This plate carries the front bearings of a gauge's gear train and fixes the train to the gauge's socket. Positions are x (right) and y (up) from the pinion's axis.

- Pinion pivot at (0, 0) and sector pivot at (13.67, -5.80), both 0.76 mm across. They must turn freely and keep their distance.
- Two pillars with 1.5 mm tenons, at (-6.44, 2.74) and (8.59, -8.99), join it to a rear plate.
- It lies on the socket's flat front face, which spans x = ±7 below y = -11.5.
- An M2 screw at (0, -18) clamps it; the head is 4 mm across and 0.5 mm high.
- Two 2 mm grooved drive pins at (±4.4, -14.5) pass through into the socket and fix its place for good.
- The dial's back is 1.6 mm in front of the socket's face.
- Loads are tiny; 50,000 a year.

Seven parallel holes in a flat piece call for a stamping. Brass C260 makes a good bearing for oiled pivots and lets the pillars be staked.

The sheet is 0.8 mm thick, about the width of the smallest holes, those for the pivots, so these can be punched slightly undersize. They are then reamed in one jig with the drive-pin holes, because the gears depend on the 14.85 mm between pivots. Each pivot has 0.04 mm of play.

The screw's hole is 2.4 mm, so the plate can be set on pins before it is clamped. The drive-pin holes are 2 mm, and the pins' ridges bite in them without play. Above the plate, 0.3 mm is left between the screw's head and the dial.

The outline is a four-cornered figure with 2.5 mm added all round. The thinnest rim, at the right-hand drive pin, is about 1.2 mm.

The model, in CadQuery:

```python
"""Front plate. The drive screws' ridges bite in its holes as they do in the socket's, so it has no play."""

from math import asin, cos, degrees, radians, sin
import cadquery as cq


def polar(radius, angle):
    return cq.Vector(radius * cos(radians(angle)), radius * sin(radians(angle)))


SCREWS = [(side * 4.4, -14.5) for side in (-1, 1)]
DRIVE_D = 2
PLATE_SCREW_AT = (0, -18)
PLATE_SCREW_HOLE = 2.4
MODULE = 0.3
PINION_TEETH, WHEEL_TEETH, SECTOR_TEETH = 9, 90, 13
RATIO = WHEEL_TEETH / PINION_TEETH
CENTRES, MOVEMENT_ANGLE = MODULE * (PINION_TEETH + WHEEL_TEETH) / 2, -23
FAN_ANGLE = 360 / WHEEL_TEETH * SECTOR_TEETH
PLATE_T = 0.8
PLATE_RIM = 2.5
PILLAR_D, PILLAR_HOLE, PILLAR_AT, STOP_PILLAR_AT = 2.5, 1.5, 7, 6
PIVOT_HOLE = 0.8
FULL_SCALE = 30
SWEEP = 270
OVER_RANGE = 34  # psi at which the sector meets its stop


def scale_angle(psi):
    return 90 + (FULL_SCALE / 2 - psi) * SWEEP / FULL_SCALE


def sector_angle(psi):
    """At mid-scale the sector points at the pinion, and its tail stands square to the link."""
    return MOVEMENT_ANGLE + 180 + (90 - scale_angle(psi)) / RATIO


ARBOR_AT = polar(CENTRES, MOVEMENT_ANGLE)
PILLARS = [polar(PILLAR_AT, MOVEMENT_ANGLE + 180),  # one anchors the hairspring, the other stops the sector
           ARBOR_AT + polar(STOP_PILLAR_AT, sector_angle(OVER_RANGE) + FAN_ANGLE / 2 + degrees(asin(PILLAR_D / 2 / STOP_PILLAR_AT)))]

result = (
    cq.Workplane("XY")
    .polyline([PILLARS[0], SCREWS[0], PLATE_SCREW_AT, ARBOR_AT])
    .close()
    .offset2D(PLATE_RIM)
    .extrude(PLATE_T)
    .faces(">Z")
    .workplane(origin=(0, 0, 0))
    .pushPoints([(0, 0), ARBOR_AT])
    .hole(PIVOT_HOLE)
    .pushPoints(PILLARS)
    .hole(PILLAR_HOLE)
    .pushPoints(SCREWS)
    .hole(DRIVE_D)
    .pushPoints([PLATE_SCREW_AT])
    .hole(PLATE_SCREW_HOLE)
)
```
